- The valve that drives a pool cleaner. It must shut by itself in the flow and spring open again, several times a second.
- Datum: inlet end 0, positive toward the hose.
- Flow 60 L/min, suction up to 0.35 bar. Open, it must pass an 8 mm stone.
- It lies in a chamber that feels the pressure at the outlet of the tube behind it, 23 mm bore.
- Rigid sleeve: bevelled end at 6, bore 37 mm to 20, 39.4 mm at 24, 39.9 mm at 46, 42.8 mm at 51, 43.6 mm at 96, 44.7 mm at 153. Suction tries to draw the valve into it. Round its end lies a socket of 44.7 mm.
- Tube: 26 mm outside with a low barb, enters from 150 back to 133. A ring, 29.4 mm bore and 4.8 mm wide, holds the neck on it at 140.
- Chlorinated water. 30,000 a year.

Fast water has to pull the walls together, so the bore flattens into a waist, 34 x 10 mm at 96. Its 267 mm² give 3.7 m/s, against 2.4 m/s at the tube's outlet. Ideally that puts the waist 7.0 - 2.9 = 4.1 kPa below the chamber. Losses take part of it, so starting needs a test. Open, 10 mm passes the stone.

Silicone springs back and stands chlorine. The wall is 2 mm. Folded flat, the waist is about 42 mm wide and clears the 43.6 mm sleeve. Six ribs on each flat side stiffen the way out to the neck.

At the inlet a thick flange, 43.8 mm across, hooks 1.2 mm over the sleeve's bevel against the suction, and three rings seal behind it. The neck has a 5 mm groove for the retaining ring.

It is moulded in liquid silicone on one shaped core and blown off it. Each mould half forms one fold whole, so no flash lies where it bends. The ribs stand up to about 6 mm high and would lock these halves, so two slides form them and draw off the flat sides first. The slides' seams run beside the outer ribs, clear of the folds.

CAD program (CadQuery, mm):

```python
"""Diaphragm."""

import cadquery as cq

MOUTH = -17
NOSE = -11
DIAPHRAGM_L, DIAPHRAGM_WALL = 150, 2
WAIST = [(20, 14, 14), (34, 14.2, 13.2), (54, 15.4, 9.8), (76, 16.6, 6.2), (96, 17, 5), (112, 16.2, 7.4), (124, 13.7, 11.4), (132, 12.7, 12.7)]
MOUTH_R, MOUTH_HOOK, SEAL_R, SEAL_RINGS = 21.9, 1.2, 19.2, 3
NECK_OUT_R = 16.6
RING_Z = 140
RING_W = 5
RING_R = 14.7
WAIST_RIBS, WAIST_RIB_PITCH, WAIST_RIB_T, WAIST_RIB_Z = 6, 4.2, 2, 100
NOSE_BORE_R = 18.5


def turned(points):
    """A solid through (radius, z) points, revolved about Z."""
    return cq.Workplane("XZ").polyline(points).close().revolve(360, (0, 0, 0), (0, 1, 0))


def waist(wall):
    """The flattened part of the diaphragm, grown by wall."""
    sections = [
        cq.Wire.makeEllipse(a + wall, b + wall, cq.Vector(0, 0, z), cq.Vector(0, 0, 1), cq.Vector(1, 0, 0))
        for z, a, b in WAIST
    ]
    return cq.Workplane(obj=cq.Solid.makeLoft(sections))


def diaphragm_bore():
    (z0, r0, _), (z1, r1, _) = WAIST[0], WAIST[-1]
    return (
        turned([(0, 0), (r0 + 3, 0), (r0 + 1.2, 2), (r0 + 0.5, 5), (r0, z0), (0, z0)])
        .union(waist(0))
        .union(turned([(0, z1), (r1, z1), (r1, DIAPHRAGM_L - 1), (r1 + 1, DIAPHRAGM_L), (0, DIAPHRAGM_L)]))
    )


def diaphragm_outside():
    (z0, r0, _), (z1, r1, _) = WAIST[0], WAIST[-1]
    flange, root_r = NOSE - MOUTH, NOSE_BORE_R - 0.6
    rings = [(r, flange + 2 + 3 * k + dz) for k in range(SEAL_RINGS) for r, dz in ((root_r, 0), (SEAL_R, 0.7), (SEAL_R, 1.3), (root_r, 2))]
    ribs = (
        cq.Workplane("XY", origin=(0, 0, WAIST_RIB_Z))
        .rarray(WAIST_RIB_PITCH, 1, WAIST_RIBS, 1)
        .rect(WAIST_RIB_T, 2 * NECK_OUT_R)
        .extrude(z1 + 2 - WAIST_RIB_Z)
        .intersect(turned([(0, WAIST_RIB_Z), (5, WAIST_RIB_Z), (NECK_OUT_R - 1.5, WAIST_RIB_Z + 9), (NECK_OUT_R - 0.4, z1 + 2), (0, z1 + 2)]))
    )
    # The thick flange hooks over the bevelled end of the sleeve, so that suction can't draw it in.
    skirt = turned([(0, 0), (MOUTH_R - 2.4, 0), (MOUTH_R, 3.8), (MOUTH_R, flange + MOUTH_HOOK), (MOUTH_R - 0.4, flange + MOUTH_HOOK), (NOSE_BORE_R + 0.6, flange),
                    (root_r, flange), *rings, (root_r, z0 - 3), (r0 + DIAPHRAGM_WALL, z0), (0, z0)])
    neck = turned([(0, z1), (r1 + DIAPHRAGM_WALL, z1), (NECK_OUT_R, z1 + 1.5), (NECK_OUT_R, RING_Z), (RING_R, RING_Z), (RING_R, RING_Z + RING_W),
                   (NECK_OUT_R - 0.6, RING_Z + RING_W), (NECK_OUT_R - 0.6, DIAPHRAGM_L - 2), (RING_R, DIAPHRAGM_L), (0, DIAPHRAGM_L)])
    return skirt.union(waist(DIAPHRAGM_WALL)).union(neck).union(ribs)


result = diaphragm_outside().cut(diaphragm_bore())
```
